- Rear wall of the torso of a 1.75 kg table-top walking robot.
- Datum: centreline x = 0, hip roll axes at z = 0, x = ±35.
- Hip servos in front: M2 threads at (±27.5, 20.5), (±27.5, 27.5) and (±42.5, 27.5). A 20 mm disc turns about each hip axis in this part's plane.
- Shoulder brackets: M2.5 at (±39, 70) and (±39, 104). Top plate: M2.5 at (±25.5, 104). Pillars: M3 at (±47.5, 39.5).
- Battery shelf tabs, 10 × 1.5 mm, centred at (±24, 40.75).
- Controller behind: four press-in M3 spacers with 4.2 mm shanks at (±31, 49) and (±31, 97).
- Head, shoulder and loudspeaker leads pass through near z = 102, inside a rubber edge strip for 1.5 mm sheet, 85 mm long. An 8 mm leg loom is tied at (±38, 35.5).
- Load: 2.94 N m at one hip if it is blocked, shared equally with the front plate.
- 2,000 a year, indoors.

Everything here meets one plane, so a flat laser-cut plate does the job with no bends. I use 1.5 mm 5052 aluminium, tumbled and anodised black.

Half the hip moment is 1,470 N mm. The farthest of the three screws lies 10.3 mm from their centre, and the sum of squared distances is 183 mm², so it takes 1,470 × 10.3 / 183 = 83 N. On 1.5 mm sheet and a 2 mm screw that is 28 MPa of bearing pressure.

The lower edge is at z = 13, 3 mm clear of the hip discs. The plate is 105 mm wide at the waist and 98 at the ribs, blended with 40 mm radii, and ends at z = 113.5.

The shelf slots are 10.2 × 1.7 mm, 0.1 mm of play on each side of a tab. Leads pass through a 32 × 14 mm window with 4 mm corners. Each loom gets two 3 mm holes 9 mm apart, so that a tie can loop through the plate.

The part in build123d (millimetres):

```python
"""Back plate."""

import math
from build123d import *

BLACK_T = 1.5  # sheet thickness
M2_HOLE, M25_HOLE, M3_HOLE, CLINCH_HOLE = 2.4, 3.1, 3.4, 4.2
SERVO_H = 40
SERVO_FACE = SERVO_H / 2
HORN_FACE = 26.5
ROW_MID = 20.5
ROW_FAR = 27.5
ROW_SIDE = 7.5
FORK_REACH = 23
HIP_X = 35
SHOULDER_X = 77
BACK_Y = SERVO_FACE + BLACK_T
SIDE_X = SHOULDER_X - FORK_REACH - (HORN_FACE - SERVO_FACE)
TORSO_X, WAIST_X, TORSO_LOW, WAIST_Z, RIBS_Z = SIDE_X + BLACK_T, 52.5, 13, 52, 80
DECK_Z = 112
TORSO_TOP = DECK_Z + BLACK_T
SIDE_SCREWS = [(39, 70), (39, 104)]
TAB_SCREW = (25.5, 104)
STANDOFF = (47.5, 39.5)
HIP_SCREWS = [(HIP_X - ROW_SIDE, ROW_FAR), (HIP_X + ROW_SIDE, ROW_FAR), (HIP_X - ROW_SIDE, ROW_MID)]
BACK_WINDOW = (32, 14, 102)
WINDOW_CORNER = 4
SHELF_Z, SHELF_PLAY, SHELF_TAB_X, SHELF_TAB_W = 40, 0.2, 24, 10  # the battery's shelf is trapped by its tabs between front and back plate
TIE_T = 1
TIE_SPAN = 8
TIE_HOLE = 3
LEG_TIE = (38, 35.5)  # where a leg's leads are tied to the back plate
BOARD_Y = 73
BOARD_HOLE = (31, 24)
BOARD_HOLES = [(i * BOARD_HOLE[0], j * BOARD_HOLE[1]) for i in (-1, 1) for j in (-1, 1)]


def both_sides(points):
    return [(side * x, y) for x, y in points for side in (-1, 1)]


def symmetric(half):
    """The outline of which this is the half at +x."""
    return [*half, *((-x, y) for x, y in reversed(half) if x)]


def corners_at(sketch, points):
    return [v for v in sketch.vertices() if any(math.dist((v.X, v.Y), p) < 0.01 for p in points)]


def torso_outline(top):
    """Front and back plate, with the holes that they share."""
    with BuildSketch() as plate:
        half = [(WAIST_X, TORSO_LOW), (WAIST_X, WAIST_Z), (TORSO_X, RIBS_Z), (TORSO_X, top)]
        Polygon(*symmetric(half), align=None)
        fillet(corners_at(plate, both_sides(half[1:3])), 40)
        fillet(corners_at(plate, both_sides([half[0], half[3]])), 2)
        for d, spots in (M2_HOLE, HIP_SCREWS), (M25_HOLE, SIDE_SCREWS), (M3_HOLE, [STANDOFF]):
            with Locations(*both_sides(spots)):
                Circle(d / 2, mode=Mode.SUBTRACT)
        with Locations(*both_sides([(SHELF_TAB_X, SHELF_Z + BLACK_T / 2)])):
            Rectangle(SHELF_TAB_W + SHELF_PLAY, BLACK_T + SHELF_PLAY, mode=Mode.SUBTRACT)
    return plate.sketch


face = Plane.XZ.offset(-BACK_Y)
with BuildPart() as plate:
    extrude(face * torso_outline(TORSO_TOP), amount=BLACK_T, dir=face.z_dir)
    with BuildSketch(face):
        with Locations((0, BACK_WINDOW[2])):
            RectangleRounded(*BACK_WINDOW[:2], WINDOW_CORNER)
        with Locations(*both_sides([TAB_SCREW])):
            Circle(M25_HOLE / 2)
        with Locations(*((x, BOARD_Y + y) for x, y in BOARD_HOLES)):
            Circle(CLINCH_HOLE / 2)
        with Locations(*both_sides([LEG_TIE])), GridLocations(TIE_SPAN + TIE_T, 1, 2, 1):
            Circle(TIE_HOLE / 2)
    extrude(amount=BLACK_T, mode=Mode.SUBTRACT)

result = plate.part
```
